A rigid cuff holds the patient's lower leg against an exoskeleton's shank, together with a strap.

- Mount: a flat steel leaf, 36 mm high and 36 mm long, leaning 50° from the side of the machine's leg. Measured from its root, it has M4 threads 11 and 28 mm along, 10 mm above and below its middle.
- The limb lies on the leaf's inner side. The cuff must carry on from the leaf until it stands square to the leg's side, and reach at least 20 mm further.
- A 45 mm webbing strap is held at the cuff's free end, on the side away from the limb.
- The cuff sits 135 mm from the knee, whose drive must hold 120 N·m, so it takes up to 890 N fore and aft.
- Padding lies on the limb side, and no screw may be felt through it.
- 100 a year, the same part left and right.

A curved shell with a strap slot, in small numbers, suits sintered PA12: no mould, and the slot comes with the part.

The shell is 14 mm thick and 52 mm high. It runs straight along the leaf, turns the remaining 40° on an 18 mm inner radius, and ends in a 24 mm straight tip. 890 N at the middle of the tip acts 18 mm beyond the last section that the leaf backs: 16 N·m on a 52 × 14 mm section, or 9 MPa. Sintered PA12 breaks at around 45.

That lever is short because a wedge fills the gap behind the bend and beds the shell on the leaf right out to its end. Without it the bend would start to work 13 mm earlier.

The wedge helps only while the limb presses on the cuff. The other way, the strap pulls the free end toward the limb, the wedge lifts off the leaf, and the shell hangs on its outer screws. 890 N at the free end acts 36 mm beyond them: 32 N·m on a section whose modulus the screw holes cut to about 1,390 mm³, or 23 MPa. This pull sets the shell's size: 9 mm thick and 38 mm high, it would have only about 410 mm³ there, and would break at 76 MPa.

The four countersunk M4 screws sit at least 7.5 mm below the limb face, under the padding.

The keeper on the back of the tip has a 47 × 3 mm slot for the webbing, 2.5 mm walls and 22 mm of length.

CAD program (CadQuery, mm):

```python
"""Shank cuff.

X runs across the side of the machine's leg, Y along the leg and Z away from the limb.
The leaf's root, at its middle height, lies at X -43.9, Y 0, Z -15.7.
"""

import math
import cadquery as cq

CLEARANCE = {2.5: 2.9, 3: 3.4, 4: 4.5, 5: 5.5, 6: 6.6, 8: 9, 10: 11}
COUNTERSINK = 2.24  # head of ISO 10642, in diameters
PLATE_T = 2.5
FRAME_Z0 = 2
PLATE_Z0 = FRAME_Z0 - PLATE_T
BAND_T = 6
BAND_H = 36
BAND_SCREWS = [(x, y) for x in (24.5, -24.5) for y in (-10, 10)]
BRACKET_T, BRACKET_X, BRACKET_ANGLE, BRACKET_R, BRACKET_LEAF = 6, (-11, -37), 50, 9, 36
CUFF_T, CUFF_STRAIGHT, CUFF_SCREWS, CUFF_SEAT = 14, (1, 23), (11, 28), 6.5  # along the bracket's leaf
SHANK_CUFF_SHELL = (52, 18, 24, 4, 7)  # height, radius, straight tip, corner, depth of the keeper; the strap's pull sets the height and CUFF_T
KEEPER_L, KEEPER_H, KEEPER_WALL = 22, 36, 2.5
KEEPER_SLOT = (47, 3)  # for 45 mm webbing


def sin(angle):
    return math.sin(math.radians(angle))


def cos(angle):
    return math.cos(math.radians(angle))


BAND_Z0 = PLATE_Z0 - BAND_T
LEAF_WAY, LEAF_INSIDE = (-cos(BRACKET_ANGLE), 0, -sin(BRACKET_ANGLE)), (sin(BRACKET_ANGLE), 0, -cos(BRACKET_ANGLE))
BEND_CENTRE = cq.Vector(BRACKET_X[1], 0, BAND_Z0 - BRACKET_T - BRACKET_R)
LEAF_ROOT = BEND_CENTRE - cq.Vector(LEAF_INSIDE) * BRACKET_R  # where the leaf's face toward the wearer begins


def on_leaf(along, depth=0):
    """X and Z of a point on the leaf."""
    p = LEAF_ROOT + cq.Vector(LEAF_WAY) * along + cq.Vector(LEAF_INSIDE) * depth
    return p.x, p.z


def cuff_shell(height, radius, tip, corner, deep):
    (start, bend), (width, gap) = CUFF_STRAIGHT, KEEPER_SLOT
    outer = radius + CUFF_T
    cx, cz = on_leaf(bend, CUFF_T + radius)  # centre of the shell's bend
    end_x, end_z = cx - outer, cz - tip
    middle = 135 + BRACKET_ANGLE / 2  # direction of the bend's middle from its centre

    shell = (
        cq.Workplane("XZ")
        .moveTo(*on_leaf(start, CUFF_T))
        .lineTo(*on_leaf(bend, CUFF_T))
        .threePointArc((cx + radius * cos(middle), cz + radius * sin(middle)), (cx - radius, cz))
        .lineTo(cx - radius, end_z)
        .lineTo(end_x, end_z)
        .lineTo(end_x, cz)
        .threePointArc((cx + outer * cos(middle), cz + outer * sin(middle)), on_leaf(bend))
        .lineTo(*on_leaf(start))
        .close()
        .extrude(height / 2, both=True)
        .edges(cq.selectors.ParallelDirSelector(cq.Vector(LEAF_INSIDE)))
        .fillet(corner)
    )

    # a wedge beds the shell on the leaf, out to the leaf's end
    wedge = (
        cq.Workplane("XZ")
        .polyline([on_leaf(bend - 2), on_leaf(BRACKET_LEAF), on_leaf(BRACKET_LEAF + 5, CUFF_T - 1), on_leaf(bend - 2, 2)])
        .close()
        .extrude(BAND_H / 2, both=True)
    )

    # the strap's keeper
    side = [
        (end_x + CUFF_T - 0.2, width / 2 + KEEPER_WALL),
        (end_x - gap - KEEPER_WALL, width / 2 + KEEPER_WALL),
        (end_x - deep, KEEPER_H / 2),
    ]
    keeper = (
        cq.Workplane("XY", origin=(0, 0, end_z + 1))
        .polyline(side + [(x, -y) for x, y in side[::-1]])
        .close()
        .extrude(KEEPER_L)
        .edges("|Z and (not >X)")
        .fillet(1)
    )
    slot = (
        cq.Workplane("XY", origin=(end_x - gap / 2 - 0.2, 0, end_z + 1))
        .rect(gap, width)
        .extrude(KEEPER_L)
        .edges("|Z")
        .fillet(0.8)
    )
    shell = shell.union(wedge).union(keeper.cut(slot))

    seat_x, seat_z = on_leaf(0, CUFF_SEAT)
    seat = cq.Workplane(cq.Plane(origin=(seat_x, 0, seat_z), xDir=LEAF_WAY, normal=LEAF_INSIDE))
    screws = [(along, y) for along in CUFF_SCREWS for _, y in BAND_SCREWS[:2]]
    return (
        shell.copyWorkplane(seat)
        .pushPoints(screws)
        .circle((COUNTERSINK * 4 + 0.4) / 2)
        .cutBlind(CUFF_T)
        .copyWorkplane(seat)
        .pushPoints(screws)
        .cskHole(CLEARANCE[4], COUNTERSINK * 4, 90, depth=CUFF_T)
    )


result = cuff_shell(*SHANK_CUFF_SHELL)
```
